Ten cables and hoses enter a robot's base and then twist as it turns. This piece anchors them at the point where they come in.

Measured from the harness's centre, in an upright plane:
- The bundle is 72 mm across and passes straight through.
- A bought split grip, 110 mm across and 14 thick, closes round it; its four M5 × 20 screws stand on a 98 mm circle, at 45°.
- The base offers a flat vertical face with three M6 threads, 67 mm above the centre, at −32, 0 and +32 mm.
- The middle thread is also the base's earth point, so current must pass through this piece.
- Room: 95 mm to either side, 84 above, 81 below.
- A fitter may tug the harness with 200 N.

Yearly need: 150.

A flat plate does this: it hangs from the three threads and carries the grip below them. It is 120 wide and 140 high, which frames the 110 mm grip and stays inside the room.

The cable hole is 84 mm, 6 mm clear of the bundle all round. It still leaves 4.5 mm of metal beside each grip thread. Thickness comes from those threads: the screws reach 6 mm past the grip, so 6.35 mm plate uses all of them, with over seven turns of M5.

A 200 N tug acts 67 mm below the screws, 13.4 N m. Across the row of holes that is about 20 MPa, so S235 is plenty.

The blank is laser-cut and the grip's threads are tapped in a jig. Paint would insulate the earth point, so the plate is zinc plated.

The model, in CadQuery:

```python
"""Harness plate, drawn lying flat: X across, Y up and Z toward the grip, from the harness's centre on the plate's back."""

import cadquery as cq

CLEAR = {3: 3.4, 4: 4.5, 5: 5.5, 6: 6.6, 8: 9, 10: 11, 12: 13.5, 16: 17.5, 20: 22}

HARNESS_HIGH, HARNESS_SCREWS = 105, [(y, 172) for y in (-32, 32, 0)]  # above the base's underside: the harness's centre, and the M6 screws as (across, height); the last one earths the base
SLEEVE_BORE = 84
GRIP_SCREW_CIRCLE = 98
GRIP_SCREW = 5
THICK = 6.35

result = (
    cq.Workplane("XY")
    .center(0, 10)
    .rect(120, 140)
    .extrude(THICK)
    .edges("|Z")
    .fillet(6)
    .faces(">Z")
    .workplane(origin=(0, 0, 0))
    .hole(SLEEVE_BORE)
    .faces(">Z")
    .workplane(origin=(0, 0, 0))
    .pushPoints([(y, z - HARNESS_HIGH) for y, z in HARNESS_SCREWS])
    .hole(CLEAR[6])
    # threads are plain, at the major diameter
    .faces(">Z")
    .workplane(origin=(0, 0, 0))
    .polarArray(GRIP_SCREW_CIRCLE / 2, 45, 360, 4)
    .hole(GRIP_SCREW)
)
```
